A tape drum is braked by a felt ring that a spring squeezes against the drum's end, and this part passes the spring's force to the felt while keeping the felt from turning. All share one axis: the fixed axle is 12 mm across with a flat 5 mm from its centre, the felt is 25 mm inside and 40 mm outside and is glued to this part, the coil spring is 17.5 mm across, and the drum's recess is 42 mm wide. The spring pushes with up to 140 N, the brake torque reaches 0.6 N m, and the part must slide freely along the axle as the felt wears; 150 are needed a year.

The spring pushes near the middle and the felt resists near the rim, so this has to be a stiff disc. In 2 mm stainless steel 304, with 140 N acting over the 9 mm between the two, bending comes to roughly 35 MPa, and the disc dishes by only about 0.01 mm across the felt's width. The felt therefore stays flat and wears evenly.

The disc is 40 mm across: it backs the whole felt and clears the recess by 1 mm all round.

Its hole is D-shaped, 12.3 mm across with the flat 5.15 mm from the centre. That is 0.15 mm of play, enough to slide and little enough to stop it turning. The axle's flat is only 6.6 mm wide, so 0.6 N m puts about 180 N on its edge, a job for steel rather than plastic. The laser cuts hole and rim in one go, and tumbling removes burrs that could catch on the axle.

The model, in FreeCAD:

```python
"""Clutch washer."""

import FreeCAD as App
import Part
from FreeCAD import Vector

CLUTCH_WASHER_T = 2

AXLE_FLAT = 5

bore = Part.makeCylinder(6.15, CLUTCH_WASHER_T)
flat = Part.makeBox(8 - (AXLE_FLAT + 0.15), 10, CLUTCH_WASHER_T, Vector(AXLE_FLAT + 0.15, -5, 0))
washer = Part.makeCylinder(20, CLUTCH_WASHER_T).cut(bore.cut(flat))

result = washer.removeSplitter()
Part.show(result)
```
